- The moving closure of a vacuum valve. Datum: the seat, a flat land from 40 to 51 mm diameter; heights are upward from it.
- A 41 × 3.5 FKM O-ring on this part seals against the seat. It must stay put when the plate lifts, and metal must limit its squeeze.
- The part leaves through a 54 mm mouth.
- A 316L bellows is welded on, its end at 6.0 mm height, 47 mm outside, with a 45 mm opening in its cuff.
- A steel stem, 20.5 mm across, stands at 6.85 mm height; it has an M8 thread 14 mm deep. A spring, 22 to 30 mm in diameter, presses at the same height with 452 N shut and 705 N open.
- Open, the stem pulls with about 905 N.
- Vacuum and clean gas below, at up to 2 bar absolute, air inside the bellows; 120 °C bake. No trapped gas.
- Quantity: 1,500 a year.

The weld decides the material: 316L, like the bellows, turned from bar. At 53 mm the disc covers the seat's land and passes the mouth with 0.5 mm a side.

A dovetail groove 2.8 mm deep holds the ring. It stands 0.7 mm proud, so it is squeezed 20% before the metal face lands. The groove's mouth is about 2.8 mm wide before its lips are rounded, less than the cord, so the ring can't drop out. One 6.3 mm hole lets the cutter in and vents the groove.

On top, a lip 0.5 mm thick and 47.5 mm across meets the bellows' edge, with a 1 mm relief under it, so the laser heats two thin edges instead of the disc. A 44.9 mm collar centres the cuff and backs its end fold.

The M8 stud is 12 mm long. Its relief is 6.4 mm across, so 905 N makes 28 MPa there.

CAD program (CadQuery, mm):

```python
"""Valve plate."""

from math import radians, tan
import cadquery as cq

EDGE = 0.3
THREAD, THREAD_LEAD, RELIEF_D, RELIEF_W = 8, 0.8, 6.4, 2.5  # the M8 stud that screws into the stem
PLATE_D = 53
PLATE_T = 4.5
STUD_L = 12
SEAT_RING = (41, 3.5)  # 60 Shore A, so that the plate stays on the seat against 2 bar
DOVE_W, DOVE_DEEP, DOVE_ANGLE, DOVE_ROUND, DOVE_ENTRY = 6, 2.8, 60, 0.25, 6.3
DOVE_MOUTH = DOVE_W - 2 * DOVE_DEEP / tan(radians(DOVE_ANGLE))  # before its lips are rounded
BELLOWS_D = 47
CUFF_D = BELLOWS_D - 2  # each end is trimmed just past a crest
WELD_D, WELD_LIP, WELD_RELIEF_D, WELD_RELIEF = 47.5, 0.5, 44, 1  # a thin lip for the bellows' weld
BACK_D, BACK_H = CUFF_D - 0.1, 0.85  # centres the cuff and backs the end flank, so that the weld does not flex
WELD_H = WELD_RELIEF + WELD_LIP
COLLAR_H = WELD_H + BACK_H
PLATE_H = PLATE_T + COLLAR_H
COLLAR = [(BACK_D, COLLAR_H), (BACK_D, WELD_H), (WELD_D, WELD_H), (WELD_D, 0)]
PLATE_TOP = [(RELIEF_D, PLATE_H + STUD_L), (THREAD, PLATE_H + STUD_L - THREAD_LEAD), (THREAD, PLATE_H), *[(d, PLATE_T + h) for d, h in COLLAR],
             (PLATE_D - 2 * EDGE, PLATE_T), (PLATE_D, PLATE_T - EDGE), (PLATE_D, 0)]


def turned(*outline):
    """A round piece, from the (diameter, height) corners of its half section."""
    return (
        cq.Workplane("XZ")
        .polyline([(d / 2, z) for d, z in outline])
        .close()
        .revolve(360, (0, 0, 0), (0, 1, 0))
    )


def band(inner, outer, middle, width):
    """A groove or a plain ring."""
    low, high = middle - width / 2, middle + width / 2
    return turned((inner, low), (outer, low), (outer, high), (inner, high))


middle = sum(SEAT_RING)
plate = (
    turned((0, 0), (0, PLATE_H + STUD_L), *PLATE_TOP)
    .cut(band(RELIEF_D, THREAD, PLATE_H + RELIEF_W / 2, RELIEF_W))
    .cut(band(WELD_RELIEF_D, WELD_D, PLATE_T + WELD_RELIEF / 2, WELD_RELIEF))
    .cut(turned((middle - DOVE_MOUTH, 0), (middle + DOVE_MOUTH, 0), (middle + DOVE_W, DOVE_DEEP), (middle - DOVE_W, DOVE_DEEP)))
)
plate = (
    plate.faces("<Z")
    .edges("%CIRCLE")
    .filter(lambda e: e.radius() < PLATE_D / 2 - EDGE)
    .fillet(DOVE_ROUND)
)

# lets the cutter in and vents the dovetail
entry = cq.Workplane("XY").center(0, middle / 2).circle(DOVE_ENTRY / 2).extrude(DOVE_DEEP)

result = plate.cut(entry)
```
